This part carries the switchgear of a mobile robot on the face of its 80 mm square steel column, behind a hatch 282 mm wide, with 270 clear between the ends of the pins that it turns and stops on. From the column's centre line and the lower of its two pairs of M4 threads, the threads lie 20 either side at heights 0 and 290, and the free height runs from -32 to 313. It holds nine clip-on units, 84 high and about 2 kg in all, on two 35 mm rails that are 250 long with fixing holes 234 apart; bundles of leads up to 9 mm thick must pass to the space behind on both sides of the column, and the whole must come off as one for repair, at 100 a year.

Two kilograms on a flat face needs no folded edges: a 2 mm galvanised plate, cut by laser, is enough. I make it 264 x 320, inside the hatch's width and the free height. The hatch's pins leave just 270 between their ends, so a plate of that width would have no play on its way out; 264 gives 3 on either side and still carries the 250 rails. Yet it does not come straight out: the open hatch's bottom flange stands 23.5 above the plate's lower edge, and there are only 8 free above the plate. So it is drawn forward to the flange, leaned out at the top by some 10 degrees, and then lifted over.

The rails sit at heights 73 and 223. With units 84 high, that leaves a 66 mm lane between them. Two windows of 64 x 44 lie in this lane, 3 mm clear of the column on either side, so leads from both rails reach the back by a short way. Their corners have a radius of 10, which suits a rubber edging.

Four 4.5 holes match the column's threads. They lie above and below the units, so a driver reaches them with everything still clipped on. The lower two need a ball-ended key, held at a slant: the open hatch's bottom flange stands 8.5 above their centres, 100 in front of the plate. The rails' screws go into pressed-in nuts, in 5.4 holes 234 apart, because nobody can hold a loose nut behind the mounted plate.

The part in FreeCAD (millimetres):

```python
"""Electrical panel. z runs up from the floor, with the column's lower threads at 217; x = 0 is the column's face, and the plate lies on its -x side."""

import FreeCAD as App
import Part
from FreeCAD import Vector

COLUMN = 80
PANEL, PANEL_Z, PANEL_T, RAIL_Z, RAIL_LENGTH, PANEL_WINDOW = (264, 320), 362, 2, (290, 440), 250, (64, 44, 10)  # the plate passes between the hatch's pins, 270 apart
CLEARANCE = {2: 2.4, 2.5: 2.9, 3: 3.4, 4: 4.5, 5: 5.5, 6: 6.6, 8: 9, 10: 11}
CLINCH = {4: (5.4, 7.9), 5: (6.4, 8.7)}  # hole and body of self-clinching nuts


def drilled(shape, places, d, depth):
    return shape.cut([Part.makeCylinder(d / 2, depth, place, Vector(1, 0, 0)) for place in places])


def both(size):
    return -size / 2, size / 2


def rounded_plate(y, z, width, height, radius):
    box = Part.makeBox(PANEL_T, width, height, Vector(-PANEL_T, y - width / 2, z - height / 2))
    return box.makeFillet(radius, [e for e in box.Edges if e.BoundBox.XLength > PANEL_T / 2])


def panel_screws(x):
    return [Vector(x, y, PANEL_Z + z) for y in both(40) for z in both(PANEL[1] - 30)]


def panel_windows():
    return [(y, sum(RAIL_Z) / 2) for y in both(COLUMN + PANEL_WINDOW[0] + 6)]


def rail_screws(x):
    return [Vector(x, y, z) for z in RAIL_Z for y in both(RAIL_LENGTH - 16)]


part = rounded_plate(0, PANEL_Z, *PANEL, 6)
part = part.cut([rounded_plate(y, z, *PANEL_WINDOW) for y, z in panel_windows()])  # cable windows beside the column
part = drilled(part, panel_screws(-PANEL_T), CLEARANCE[4], PANEL_T)
part = drilled(part, rail_screws(-PANEL_T), CLINCH[4][0], PANEL_T)

result = part
Part.show(result)
```
